- Closes the battery opening in the back of a robot's round base.
- Heights are from the floor, radii from the robot's vertical axis.
- The base's skin is two cones that meet in a crease: radius 207 mm at height 27 to 230 at 187, then 230 at 188.5 to 217 at 303. Its top edge starts to round off at 298.
- The opening is 208 mm wide, from height 120 to 280, with a plainly trimmed edge.
- Two M4 threads wait on the centreline: at height 140 in a tab that stands in the opening, flush with the skin's outer face, and at 286 behind a 4.5 mm hole in the skin. Their screws stand square to the skin.
- A handle turns just outside. Up to height 128, nothing may stand more than 226 mm from the axis.
- The door is wiped with disinfectant and knocked by trolleys.
- It must match the white ABS skin.
- Quantity: 200 a year.

A flush door would need a stepped rim and an even gap round a curved, trimmed edge. I let the door lie on the skin instead and lap the opening by 8 mm at the sides and below. That makes it 224 mm wide, from height 112 to 293. At the top it laps by 13 mm, which makes room for the upper screw and still ends below the rounded edge.

Its inside repeats both cones and the crease. Flat sheet can't simply be rolled to that, so it is vacuum formed from ABS over a raised tool, which gives the inner face its accuracy. Then it is sawn to size, and two 4.5 mm holes are drilled in a jig.

The wall is 3 mm. At height 128 the outer face is then about 224.5 mm from the axis, so the handle clears it by 1.5 mm.

The model, in CadQuery:

```python
"""Service door. Its origin lies on the robot's axis at the crease, with z outward."""

import cadquery as cq

WALL = 3
SKIRT_Z, SKIRT_R = 27, 207
CREASE_Z = 187
CREASE_R = 230
CREASE_GAP = 1.5
RING_Z, RING_R = 303, 217
SKIRT_CONE = ((SKIRT_R, SKIRT_Z), (CREASE_R, CREASE_Z))
RING_CONE = ((CREASE_R, CREASE_Z + CREASE_GAP), (RING_R, RING_Z))
DOORWAY_W = 208
DOOR_SILL = 120
DOOR_LAP = 8
DOOR_TOP = 293
DOOR_BOLT_ZS = (140, 286)
CLEAR = {3: 3.4, 4: 4.5, 5: 5.5, 6: 6.6, 8: 9}  # clearance holes, ISO 273 medium


def beside(line, offset):
    """The line of corners that runs offset to the left of the given one."""
    ways = [(cq.Vector(*b) - cq.Vector(*a)).normalized() for a, b in zip(line, line[1:])]
    moved = []
    for (x, y), before, after in zip(line, [ways[0], *ways], [*ways, ways[-1]]):
        mitre = (before + after) * (offset / (1 + before.dot(after)))
        moved.append((x - mitre.y, y + mitre.x))
    return moved


def radius_at(cone, height):
    (r0, z0), (r1, z1) = cone
    return r0 + (r1 - r0) * (height - z0) / (z1 - z0)


def on_wall(cone, height):
    """The plane on the base's outer face, as the door has it: x round the robot, y up the wall, z outward."""
    radius = radius_at(cone, height)
    return cq.Plane(
        origin=(0, height - CREASE_Z, radius),
        xDir=(1, 0, 0),
        normal=(0, radius - radius_at(cone, height + 1), 1),
    )


def door_shell():
    """A wall on the two cones of the base, about the door's y axis."""
    low, middle, high = DOOR_SILL - 40, CREASE_Z + CREASE_GAP / 2, DOOR_TOP + 30
    inner = [
        (radius_at(cone, z), z - CREASE_Z)
        for cone, z in ((SKIRT_CONE, low), (SKIRT_CONE, middle), (RING_CONE, high))
    ]
    outer = beside(inner, -WALL)
    return cq.Workplane("XY").polyline(inner + outer[::-1]).close().revolve(360, (0, 0), (0, 1))


low = DOOR_SILL - DOOR_LAP
door = door_shell().intersect(
    cq.Workplane("XY", origin=(0, (low + DOOR_TOP) / 2 - CREASE_Z, 0))
    .box(DOORWAY_W + 2 * DOOR_LAP, DOOR_TOP - low, 2 * CREASE_R, centered=(True, True, False))
)
for cone, height in zip((SKIRT_CONE, RING_CONE), DOOR_BOLT_ZS):
    door = door.cut(cq.Workplane(on_wall(cone, height)).circle(CLEAR[4] / 2).extrude(2 * WALL, both=True))

result = door
```
